- Holds down the washer on top of an outdoor insulator pole, and is the seat for the contact jaw above it.
- It runs on an upright copper stud, M20 x 1.5, that is cast into the pole and carries 630 A at 50 Hz.
- Datum: the pole's flat top. The washer on it is 44 mm across and 3 mm thick. The jaw, a clamp 36 mm across on the same stud, must stand 13 mm above the datum.
- Load: a stiff disconnector blade drags the jaw sideways. Its pull rod gives 250 N x 309/98 = 0.79 kN on an 81 mm horn, so the jaw, 262 mm from the hinge, takes 0.79 x 81/262 = 0.24 kN. This acts 51 mm above the jaw's seat.
- Fitted with a spanner. Rain, frost and sun; no upkeep.
- Yearly need: 3,000.

The height follows from the jaw: 13 mm less the 3 mm washer leaves 10 mm, which is more than six turns of the M20 x 1.5 thread.

The width is free, and 32 mm across flats suits both neighbours. The nut stays within the 44 mm washer even at its corners, and gives the jaw a seat about 32 mm wide. The blade's drag tilts the jaw with at most 0.24 kN x 51 mm = 12 N m, or under 0.8 kN at the edge of that seat. Both ends are bevelled alike, so it can go on either way up.

Material matters because the nut encircles an alternating current of 630 A. Ordinary steel is magnetic and would heat up there, and it would rust against the copper. Brass does neither and needs no plating. It is turned and tapped from hexagon bar, so the flats need no milling.

CAD program (FreeCAD, mm):

```python
"""Top nut. Z = 0 is its underside, which lies on the washer, 3 mm above the pole's flat top."""

import math

import FreeCAD as App
import Part
from FreeCAD import Vector

STUD_D = 20
TOP_NUT = (32, 10)


def half_section(points):
    """A closed outline through points (u, v)."""
    outline = [Vector(u, 0, v) for u, v in points]
    return Part.Face(Part.makePolygon(outline + outline[:1]))


def make_nut(thread, across, high):
    flat, corner, bevel = across / 2 - 0.05, 0.6 * across, 0.06 * across
    radius = across / 2 / math.cos(math.radians(30))
    hexagon = [
        Vector(radius * math.cos(math.radians(60 * i)), radius * math.sin(math.radians(60 * i)), 0)
        for i in range(6)
    ]
    nut = Part.Face(Part.makePolygon(hexagon + hexagon[:1])).extrude(Vector(0, 0, high))
    section = half_section([(thread / 2, 0), (flat, 0), (corner, bevel), (corner, high - bevel), (flat, high), (thread / 2, high)])
    return nut.common(section.revolve(Vector(0, 0, 0), Vector(0, 0, 1), 360))


result = make_nut(STUD_D, *TOP_NUT)
Part.show(result)
```
